Each wheel of a toy truck is closed by two tyre shells, one from each side, with a grip band round the joint. Design one shell that serves for both sides. Datum: the wheel's centre plane and axis.

The hub sits in the outer shell. Its rim has a radius of 33.5 mm and lies 22.4 to 24 mm from the plane. Three screw bosses on a 21 mm radius end 1.4 mm from the plane; 2.6 mm screws enter them from the inner side, through both shells. The hub's tube is 10.2 mm across where it passes through.

The band is 15.9 mm wide, with a free bore of 105 mm and an outside radius of 55 mm. It must be stretched a little and held sideways, and should touch the floor first.

The body stands 69 mm from the axis, and a 13 mm rod must pass between. The room inward ends 28 mm from the plane. A wheel carries 60 N. With eight in a truck, that makes 800,000 a year.

One mould for both sides means that the joint must lie in the centre plane and the shell must match its own mirror image there. Its floor is 1.4 mm thick, so the hub's bosses rest on the outer shell while the screws pull the inner one up against it.

Polypropylene takes knocks and is light. Injection moulding leaves the tyre hollow, open toward the joint so that the core can leave. The floor, dish and seat are 1.4 to 1.8 mm thick. The outer face is 2.7 mm thick and the tread up to 3.4 mm between its grooves, so these two set the cooling time and may show sink marks.

Next to the joint is a seat 8 mm wide with a radius of 53 mm. It stretches the band's bore by about 0.5 mm in radius. The tread beside it rises to 54.6 mm and keeps the band from walking off, yet stays clear of the floor. Stretched onto its seat, the band reaches a radius of about 55.5 mm, which leaves 13.5 mm to the body.

The tread has 36 grooves, 1.2 mm deep. The dish is 34 mm in radius near the outer face and takes the hub's rim with 0.2 mm to spare.

The model, in build123d:

```python
"""Tyre half."""

import math
from build123d import *

CLEAR_D = 3
WHEEL_R = 55
WHEEL_HALF = 27
BAND_HALF = 8
BAND_SEAT_R = 53
TYRE_WALL, TYRE_FLOOR, TYRE_LUGS, DISH_R = 1.5, 1.4, 36, 34
HUB_TUBE_D = 9.6
WHEEL_SCREWS, WHEEL_SCREW_R = 3, 21


def slope(degrees):
    return math.tan(math.radians(degrees))


def polar(radius, degrees, centre=(0, 0)):
    return centre[0] + radius * math.cos(math.radians(degrees)), centre[1] + radius * math.sin(math.radians(degrees))


CUT = Mode.SUBTRACT


def outline(*corners, inset=0):
    """A face through corners (x, y) or (x, y, radius), its edges moved inward by inset."""
    points, radii = [Vector(*c[:2]) for c in corners], [c[2] if len(c) > 2 else 0 for c in corners]
    if sum(a.cross(b).Z for a, b in zip(points, points[1:] + points[:1])) < 0:
        points, radii = points[::-1], radii[::-1]
    runs = []
    for k, (point, radius) in enumerate(zip(points, radii)):
        come, go = (point - points[k - 1]).normalized(), (points[(k + 1) % len(points)] - point).normalized()
        turn = math.atan2(come.cross(go).Z, come.dot(go))
        inward = Vector(0, 0, 1).cross(come + go).normalized()
        point += inward * (inset / math.cos(turn / 2))
        radius = max(radius - math.copysign(1, turn) * inset, 0) if radius else 0
        leg, rise = radius * abs(math.tan(turn / 2)), radius * (1 / math.cos(turn / 2) - 1)
        runs.append([point - come * leg, point + inward * math.copysign(rise, turn), point + go * leg] if radius else [point])
    edges = []
    for run, following in zip(runs, runs[1:] + runs[:1]):
        if len(run) > 1:
            edges.append(Edge.make_three_point_arc(*run))
        if (run[-1] - following[0]).length > 1e-6:
            edges.append(Edge.make_line(run[-1], following[0]))
    return Face(Wire(edges))


def peg(x, y, d, z0, z1, mode=Mode.ADD, draft=0, on=Plane.XY):
    """A round feature, d across at level z0, that widens by the draft toward z1."""
    base = Plane(on.from_local_coords((x, y, z0)), x_dir=on.x_dir, z_dir=on.z_dir * math.copysign(1, z1 - z0))
    height = abs(z1 - z0)
    add(Solid.make_cone(d / 2, d / 2 + height * slope(draft), height, base) if draft else Solid.make_cylinder(d / 2, height, base), mode=mode)


def spin(*corners, mode=Mode.ADD, on=Plane.XY, inset=0):
    """Revolves a profile (radius, height) about the plane's normal."""
    with BuildPart(mode=Mode.PRIVATE) as feature:
        revolve(Plane.XZ.location * outline(*corners, inset=inset), Axis.Z)
    add(on.location * feature.part, mode=mode)


def tyre_form(depth):
    """The tyre's outside, taken depth down into the tread."""
    spin((0, BAND_HALF), (WHEEL_R - 0.4 - depth, BAND_HALF), (WHEEL_R - 1.4 - depth, WHEEL_HALF - depth, 7 - depth), (0, WHEEL_HALF - depth))


def tyre_room(inset):
    outer, top = BAND_SEAT_R - 0.1 - inset, WHEEL_HALF - 1.2 - inset
    spin((DISH_R - 2.6 + inset, 0), (outer, 0), (outer - 0.6, top, 6 - inset), (DISH_R + inset, top, 1))


with BuildPart() as tyre:
    tyre_form(0)
    with BuildPart(mode=CUT):
        with BuildSketch(Plane.YZ.offset(DISH_R + 9)) as gap:
            Polygon((-1, BAND_HALF - 1), (1, BAND_HALF - 1), (1.8, WHEEL_HALF + 1), (-1.8, WHEEL_HALF + 1), align=None)
        groove = extrude(gap.sketch, 15, mode=Mode.PRIVATE)
        with PolarLocations(0, TYRE_LUGS, 90 / TYRE_LUGS):
            add(groove)
    tyre_form(1.2)
    spin((0, 0), (BAND_SEAT_R - 0.1, 0), (BAND_SEAT_R, BAND_HALF), (0, BAND_HALF))
    spin((0, TYRE_FLOOR), (DISH_R - 2.5, TYRE_FLOOR, 1), (DISH_R, WHEEL_HALF - 1.5), (DISH_R + 2, WHEEL_HALF + 0.5), (0, WHEEL_HALF + 0.5), mode=CUT)
    with BuildPart(mode=CUT):
        tyre_room(TYRE_WALL)
    peg(0, 0, HUB_TUBE_D + 0.85, 0, TYRE_FLOOR, CUT)
    for k in range(WHEEL_SCREWS):
        peg(*polar(WHEEL_SCREW_R, 360 * k / WHEEL_SCREWS), CLEAR_D, 0, TYRE_FLOOR, CUT)

result = tyre.part
```
